Joins an upright motor to the oil-filled worm gear case above it. Datum: the case's underside, up positive, on the shaft's axis.

- Case: 47 mm bore with a ball bearing whose lower face is at +12; four M6 threads, 18 deep, on a 48 square.
- The bearing must be held up against 1.4 kN of worm thrust, 3.2 kN at peak.
- Motor housing below: 116 bore, 146 over its fins, four M6 tie screws from below on a 133 circle at 45°.
- The motor's windings reach up to -21.
- Shaft: 19 mm where seals run. Seals are 35 outside, 7 wide.
- A brake sits under the motor, in a fan cowl 151 across whose top is open to the fins. Oil must never reach motor or brake, even when a seal wears.
- Rental use, 200 a year.

Oil above a motor and brake calls for more than one seal. I fit two with a 30 mm chamber between them, and a 6 mm hole leads from it out through the rim. Oil that passes the first seal comes out there, where it is seen. A puddle 2 mm deep stays on the second seal, which has no more than that to hold.

The hole alone would end flush with the motor's fins, and the oil would run down them into the fan cowl, round the brake. So a 6 mm aluminium tube with a 4 mm bore is bonded 10 mm deep into the hole's mouth and bent down 15 mm out from the rim; the cowl stands out only 2.5 mm, so the drops fall clear of it.

The rest is centring. A 46.97 mm spigot enters the case, holds the bearing and has a groove for an O-ring. A 115.97 mm spigot below centres the motor. Both are turned, with the seal seats, from 6061.

The disc is 146 mm across and 14 mm thick, and the lower spigot adds 3 mm, which stays 4 mm clear of the windings. Four M6 screws go up into the case, their heads sunk 7 mm; at peak each carries 0.8 kN. The tie screws have threads of their own in the disc, so the motor comes off while the gear stays shut.

The part in CadQuery (millimetres):

```python
"""Motor flange. Joins the motor to the gear case and holds the worm's locating bearing in. Oil that passes the first seal runs out through the rim by the weep hole, and its drip tube leads it clear of the motor's fins and the fan cowl."""

import cadquery as cq

SLIP = 0.03  # play of a pilot or a sliding seat, on the diameter
CLEAR = {3: 3.4, 4: 4.5, 5: 5.5, 6: 6.6, 8: 9, 10: 11, 20: 22}  # ISO 273 clearance holes
COUNTERBORE = {4: 8, 5: 10, 6: 11}
BEARING_6204 = (20, 47, 14, 28.6)
WORM_SEAL = (19, 35, 7)
FLANGE_GROOVE = (4, 2.8, BEARING_6204[1] - 3.2)
LOW_BEARING_AT = 12
MOTOR_D, MOTOR_FLANGE_THICK, MOTOR_SPIGOT, FLANGE_SCREW_SQUARE, FLANGE_SEAT, TIE_CIRCLE = 146, 14, 3, 48, 7, 133
WEEP_ROOM, WEEP_ROOM_D, WEEP_HOLE, WEEP_AT = (-8, 1), 30, 6, -4  # between the worm's two seals
DRIP_BORE, DRIP_SEAT, DRIP_OUT, DRIP_BEND, DRIP_END = 4, 10, 15, 12, -22  # drip tube: bore, length in the hole, reach from the rim, bend radius, level of its end
STATOR_D = 120
STATOR_STOP_D = STATOR_D - 4
FLANGE_SPIGOT_D = STATOR_STOP_D - SLIP
EDGE = 0.5  # chamfer of the turned corners

foot = -MOTOR_FLANGE_THICK - MOTOR_SPIGOT

# Spigot, plate and bearing pilot, bored for a seal from each side
flange = (
    cq.Workplane("XY", origin=(0, 0, foot))
    .circle(FLANGE_SPIGOT_D / 2)
    .extrude(MOTOR_SPIGOT)
    .faces(">Z").workplane()
    .circle(MOTOR_D / 2)
    .extrude(MOTOR_FLANGE_THICK)
    .faces(">Z").workplane()
    .circle((BEARING_6204[1] - SLIP) / 2)
    .extrude(LOW_BEARING_AT)
    .faces(">Z").workplane()
    .cboreHole(WEEP_ROOM_D, WORM_SEAL[1], LOW_BEARING_AT - WEEP_ROOM[1])
    .faces("<Z").workplane()
    .hole(WORM_SEAL[1], WEEP_ROOM[0] - foot)
)

# Both end faces, the rim and the weep room's mouths
flange = (
    flange.faces("<Z or >Z").edges().chamfer(EDGE)
    .edges(cq.selectors.RadiusNthSelector(-1)).chamfer(EDGE)
    .edges(cq.selectors.RadiusNthSelector(0)).chamfer(EDGE)
)

groove = (
    cq.Workplane("XY", origin=(0, 0, FLANGE_GROOVE[0]))
    .circle((BEARING_6204[1] + 1) / 2)
    .circle(FLANGE_GROOVE[2] / 2)
    .extrude(FLANGE_GROOVE[1])
)
flange = (
    flange.cut(groove)
    .faces("<Z").workplane(origin=(0, 0, 0))
    .rarray(FLANGE_SCREW_SQUARE, FLANGE_SCREW_SQUARE, 2, 2)
    .cboreHole(CLEAR[6], COUNTERBORE[6], FLANGE_SEAT)
    .faces(">Z").workplane(origin=(0, 0, 0))
    .polarArray(TIE_CIRCLE / 2, 45, 360, 4)
    .hole(6)
)

# The drip tube is a piece of its own, bonded into the weep hole's mouth; it is drawn in one with the flange.
inner_end, drop = MOTOR_D / 4, MOTOR_D / 2 + DRIP_OUT  # the weep hole below cuts the tube back to its seat
drip = (
    cq.Workplane("YZ")
    .moveTo(inner_end, WEEP_AT)
    .lineTo(drop - DRIP_BEND, WEEP_AT)
    .tangentArcPoint((drop, WEEP_AT - DRIP_BEND), relative=False)
    .lineTo(drop, DRIP_END)
    .wire()
)
tube = cq.Workplane("XZ", origin=(0, inner_end, WEEP_AT)).circle(WEEP_HOLE / 2).sweep(drip)
tube_bore = cq.Workplane("XZ", origin=(0, inner_end, WEEP_AT)).circle(DRIP_BORE / 2).sweep(drip)
weep_hole = (
    cq.Workplane("XZ", origin=(0, 0, WEEP_AT))
    .circle(WEEP_HOLE / 2)
    .extrude(-(MOTOR_D / 2 - DRIP_SEAT))
)

result = flange.union(tube).cut(tube_bore).cut(weep_hole)
```
